A desktop CNC mill has a table that a lead screw drives along two guide rods. This part closes the front of the base. Positions are sideways and upwards from the screw's axis; depths run outwards from the plane of the rails' ends.

- Two rails, 20 mm wide and 40 mm high, end against it. Each has M5 threads at (±90, −2) and (±90, 18).
- Two 12 mm rods at (±55, 0) stand 2.5 mm past the rails' ends and have M5 threads in their ends. They must stay parallel.
- A sealed bearing, 5 x 16 x 5 mm, sits on the axis from 2.5 to 7.5 mm deep. It passes 100 N both ways.
- An 8 mm spacer turns outside the bearing; a 36 mm knob starts 11.5 mm deep.
- The table's bush flanges stop against the inner face.
- The bench is 29 mm below the axis.
- Chips fall on it. 1,500 a year.

The plate has to place two rods and a bearing accurately, and must not bow when the screw pushes. I mill it from 10 mm 6061-T6 plate, 200 x 48 mm, and anodise it with the seats masked. Supported at the rails, 180 mm apart, it bends 100 x 180³/(48 x 70,000 x 4,000) = 0.04 mm under 100 N. At 6 mm thick it would bend 0.2 mm.

The rods stand in 12.02 mm seats, 2.5 mm deep, bored in the same set-up as the bearing's seat. The 5.5 mm screw holes then needn't place anything.

The bearing goes in from the inside, into a 15.985 mm press seat. A 2.5 mm lip takes outward thrust and a circlip in a 1.1 mm groove takes inward thrust. The lip's 12 mm hole clears the turning spacer. The circlip lies below the inner face, which stays flat for the table's stop.

The model, in FreeCAD:

```python
"""Front plate. The origin is on the screw's axis, in the outer face; z runs inwards, and the rails end at z = 10."""

import FreeCAD as App
import Part
from FreeCAD import Vector

PLATE = 10
M5_CLEAR = 5.5
CELL = 20
BASE_WIDTH = 200
END_PLATE_HEIGHT = 48
FOOT_HEIGHT = 17
RAIL_Y, RAIL_Z, RAIL_TOP = (BASE_WIDTH - CELL) / 2, FOOT_HEIGHT + CELL, FOOT_HEIGHT + 2 * CELL
TABLE_AXIS_Z = 29
TABLE_RODS = 110
ROD_SEAT = 12.02
ROD_SINK = 2.5
BEARING_SEAT = 15.985
BEARING_WIDTH = 5
BEARING_SHOULDER = 12
BEARING_LIP = 2.5
CIRCLIP_GROOVE = 16.8
CIRCLIP_SLOT = 1.1
BEARING_DEPTH = BEARING_LIP + BEARING_WIDTH
RAIL_BOLTS = [(y, RAIL_Z + z - TABLE_AXIS_Z) for y in (-RAIL_Y, RAIL_Y) for z in (-CELL / 2, CELL / 2)]
TABLE_ROD_AXES = [(-TABLE_RODS / 2, 0), (TABLE_RODS / 2, 0)]


def end_plate():
    plate = Part.makeBox(
        BASE_WIDTH,
        END_PLATE_HEIGHT,
        PLATE,
        Vector(-BASE_WIDTH / 2, RAIL_TOP - TABLE_AXIS_Z - END_PLATE_HEIGHT, 0),
    )
    for x, y in RAIL_BOLTS + TABLE_ROD_AXES:
        plate = plate.cut(Part.makeCylinder(M5_CLEAR / 2, PLATE, Vector(x, y, 0)))
    for x, y in TABLE_ROD_AXES:
        plate = plate.cut(Part.makeCylinder(ROD_SEAT / 2, ROD_SINK, Vector(x, y, PLATE - ROD_SINK)))
    return plate


circlip_groove = Part.makeCylinder(CIRCLIP_GROOVE / 2, CIRCLIP_SLOT, Vector(0, 0, BEARING_DEPTH))

plate = (
    end_plate()
    .cut(Part.makeCylinder(BEARING_SHOULDER / 2, PLATE))
    .cut(Part.makeCylinder(BEARING_SEAT / 2, PLATE - BEARING_LIP, Vector(0, 0, BEARING_LIP)))
    .cut(circlip_groove)
)

result = plate
Part.show(result)
```
